- Joins the two side rails of a spraying drone at the front, and balances the bending of the two front arms: 320 N m at full lift.
- Datum: beam's centre; x across the aircraft, y rearward, z up (mm).
- Ends: rails at x = ±160. Four M6 screws enter each end at (y, z) = (±20, ±16), 12 mm deep; cables enter through a central 28 mm hole in the rail.
- Rear face: landing-leg sockets, each on two M6 screws from the front face, at (x, z) = (±130.9, 15.7) and (±137.1, -15.7), with 10 mm dowels that stand 4 mm into the beam.
- Top: electronics tray, M4 at (x, y) = (±96, ±8); its nuts hang down at (±36, -6) and (±66, 10) and need 7 mm holes.
- Front face: a strut, M4 at x = ±40, z 0; signal leads leave through 16 mm holes at x = ±100.
- Outdoors, with chemical spray. 300 needed a year.

Cables must run inside and screws must enter the ends, so I want a hollow section with a screw port in each corner. An extrusion gives both along its whole length. Its die is cheap enough for 300 a year, and plain tube would need welded end plates.

The section is 56 x 48 mm in 6061-T6 with 4.5 mm walls, thick enough for six turns of M4. Each corner port has a 5 mm core, the tapping size for M6, and is tapped 18 mm deep.

The leg screws cross the beam through these stiff corners, close to its top and bottom walls, so tightening them hardly squeezes the hollow. They also make the weakest section: with their holes and the dowel seats taken off, 320 N m gives about 30 MPa, against a yield near 240.

The bar is sawn to 320 mm, tapped and drilled in a jig, then anodised. The cable holes in the front face lie at mid-height, where vertical bending hardly loads the wall.

CAD program (build123d, mm):

```python
"""Front beam."""

from functools import cache
from build123d import *

SIDES = (1, -1)
FRONT, REAR = -1, 1
CLEAR = {3: 3.4, 4: 4.5, 5: 5.5, 6: 6.6, 8: 9}  # ISO 273 clearance holes
FRAME_Y, FRAME_Z = -8, 517.5
RAIL_X = 190
RAIL_W = 30
BEAM_HALF = RAIL_X - RAIL_W
BEAM_W, BEAM_H, BEAM_WALL, BEAM_PORT = 56, 48, 4.5, 11
BEAM_BOLTS = [(y, z) for y in (-20, 20) for z in (-16, 16)]
BEAM_INSET = 5
BEAM_TAP = 18
DUCT_D = 28
POWER_DUCT, HOSE_DUCT, SIGNAL_DUCT = (116, DUCT_D), (70, DUCT_D), (100, 16)  # holes in the beams: x, diameter
PIVOT_X, PIVOT_Y, PIVOT_Z = 240, 285, 46.5
HINGE_PITCH = 5.5
LEG_CORNERS = [(206, -317, 112), (237, -266, -18), (228, -114, 93), (228, 174, 93), (241, 385, -32), (219, 367, 265)]
LEG_SEAT = {FRONT: (134, 0, 0), REAR: (143, 0, 0)}  # on the cross beams
LEG_SCREW_GAP = {FRONT: 32, REAR: 18}
LEG_SCREW = {FRONT: 6, REAR: 8}
LEG_DOWEL_D = 10
LEG_DOWEL_SEAT = (6, 4)
PLUG_SCREW_X = 50
SHEET_T = 2
TRAY_SCREWS = [(x, y) for x in (-96, 96) for y in (-8, 8)]
STRUT_SCREWS = [(-40, 0), (40, 0)]
MODULES = {"Flight controller": (Pos(0, -6), (64, 46, 20)), "CAN hub": (Pos(0, -54), (64, 34, 12)),
           "Power module": (Pos(66, -16) * Rot(0, 0, 90), (44, 34, 18)), "Radio": (Pos(-66, -16) * Rot(0, 0, 90), (44, 34, 18))}
X, Y, Z = Vector(1, 0, 0), Vector(0, 1, 0), Vector(0, 0, 1)


def point(place, *at):
    return (place * Pos(*at)).position


def way(place, *along):
    return point(place, *along) - place.position


def facing(at, normal, x_dir=None):
    return Location(Plane(at, x_dir, normal) if x_dir else Plane(at, z_dir=normal))


HINGE_TILT = Rot(-HINGE_PITCH, 0, 0)


def pivot(side, end):
    return Vector(side * PIVOT_X, FRAME_Y + end * PIVOT_Y, FRAME_Z + end * PIVOT_Z)


def beam_at(end):
    return Pos(pivot(0, end)) * HINGE_TILT * Pos(0, -end * BEAM_INSET, 0)


def leg_seat(side, end):
    """The face of a leg socket that lies on its beam: Z points into the beam, X along the lean of the leg."""
    x, y, z = LEG_SEAT[end]
    seat = point(beam_at(end), side * x, y + BEAM_W / 2 * (end == FRONT), z - BEAM_H / 2 * (end == REAR))
    normal = way(beam_at(end), *((0, -1, 0) if end == FRONT else (0, 0, 1)))
    reach = leg_knee(side, end) - seat
    return facing(seat, normal, reach - normal * reach.dot(normal))


def leg_knee(side, end):
    x, y, z = LEG_CORNERS[0 if end == FRONT else -1]
    return Vector(side * x, y, z)


def turned(*profile):
    """A solid of revolution about Z through (radius, z) corners."""
    with BuildPart() as part:
        with BuildSketch(Plane.XZ):
            Polygon(*profile, align=None)
        revolve(axis=Axis.Z)
    return part.part


def rod(place, d, low, high):
    return place * Pos(0, 0, min(low, high)) * Solid.make_cylinder(d / 2, abs(high - low))


def holes(places, d, depth):
    """Holes that run along -Z of each place."""
    return [rod(p, d, -depth, 0.01) for p in places]


def seat_hole(place, d, depth):
    """A blind hole along -Z of the place, which ends in the drill's point."""
    return place * turned((0, 0), (0, -depth - 0.3 * d), (d / 2, -depth), (d / 2, 0))


def spots(points, z, normal=Z):
    return [facing((x, y, z), normal) for x, y in points]


def beam_ducts(end):
    if end == FRONT:
        return [facing((k * SIGNAL_DUCT[0], -BEAM_W / 2, 0), -Y) for k in SIDES]
    return [facing((k * x, 0, up * BEAM_H / 2), Z * up) for k in SIDES for (x, _), up in ((POWER_DUCT, 1), (HOSE_DUCT, -1))]


def beam_section():
    """An extrusion with a screw port in each corner."""
    corner = (BEAM_BOLTS[-1][0] - BEAM_PORT / 2, BEAM_BOLTS[-1][1] - BEAM_PORT / 2)
    with BuildSketch() as section:
        RectangleRounded(BEAM_W, BEAM_H, 2)
        with BuildSketch(mode=Mode.SUBTRACT) as void:
            Rectangle(BEAM_W - 2 * BEAM_WALL, 2 * corner[1])
            Rectangle(2 * corner[0], BEAM_H - 2 * BEAM_WALL)
            fillet([v for v in void.vertices() if abs(abs(v.X) - corner[0]) + abs(abs(v.Y) - corner[1]) < 0.01], BEAM_PORT / 2)
        with Locations(*BEAM_BOLTS):
            Circle(2.5, mode=Mode.SUBTRACT)
    return section.sketch


LEG_GRIP = {FRONT: BEAM_W, REAR: BEAM_WALL}


def leg_screws(side, end):
    """The front pair goes through the beam's solid corners, in hollow dowels that take the leg's twist; the rear pair sits inside the beam, on its floor."""
    return [leg_seat(side, end) * Pos(k * LEG_SCREW_GAP[end] / 2, 0, LEG_GRIP[end]) for k in SIDES]


def beam_holes(end):
    """Each cross hole of a beam: its place, diameter, depth, and whether it is tapped, or is a dowel's seat."""
    own, top = beam_at(end).inverse(), BEAM_H / 2
    legs = [own * s for side in SIDES for s in leg_screws(side, end)]
    found = [(p, 4, BEAM_WALL, True) for p in spots(TRAY_SCREWS, top)]
    mouths = [s * Pos(0, 0, -LEG_GRIP[end]) * Rot(180, 0, 0) for s in legs]
    found += [(p, LEG_DOWEL_D, LEG_DOWEL_SEAT[1], "seat") for p in mouths if end == FRONT]
    found += [(p, CLEAR[LEG_SCREW[end]], LEG_GRIP[end], False) for p in mouths]
    if end == FRONT:
        found += [(facing((x, -BEAM_W / 2, z), -Y), 4, BEAM_WALL, True) for x, z in STRUT_SCREWS]
        found += [(p, SIGNAL_DUCT[1], BEAM_WALL, False) for p in beam_ducts(end)]
        nuts = [(p.position.X, p.position.Y) for name in MODULES for p in module_screws(name)]
        found += [(p, 7, BEAM_WALL, False) for p in spots([(x, y) for x, y in nuts if abs(y) < BEAM_W / 2], top)]
    else:
        found += [(p, DUCT_D, BEAM_WALL, False) for p in beam_ducts(end)]
        found += [(p, 4, top - BEAM_BOLTS[-1][1] + BEAM_PORT / 2, True) for p in spots(PLUG_SCREWS, top)]
        found += [(s * Pos(0, 0, BEAM_H - BEAM_WALL), 13.5, BEAM_WALL, False) for s in legs]
    return found


def cross_beam(end):
    section = beam_section()
    with BuildPart() as beam:
        extrude(Plane.YZ * section, amount=BEAM_HALF, both=True)
        add(holes([facing((side * BEAM_HALF, y, z), X * side) for side in SIDES for y, z in BEAM_BOLTS], 6, BEAM_TAP), mode=Mode.SUBTRACT)
        add([seat_hole(p, d, depth) if kind == "seat" else rod(p, d, -depth, 0) for p, d, depth, kind in beam_holes(end)], mode=Mode.SUBTRACT)
    return beam.part


@cache
def make_front_beam():
    return cross_beam(FRONT)


def module_screws(name):
    place, size = MODULES[name]
    return [place * Pos(k * (size[0] / 2 + 4), 0, SHEET_T) for k in SIDES]


PLUG_SCREWS = [(k * PLUG_SCREW_X, -20) for k in SIDES]

result = make_front_beam()
```
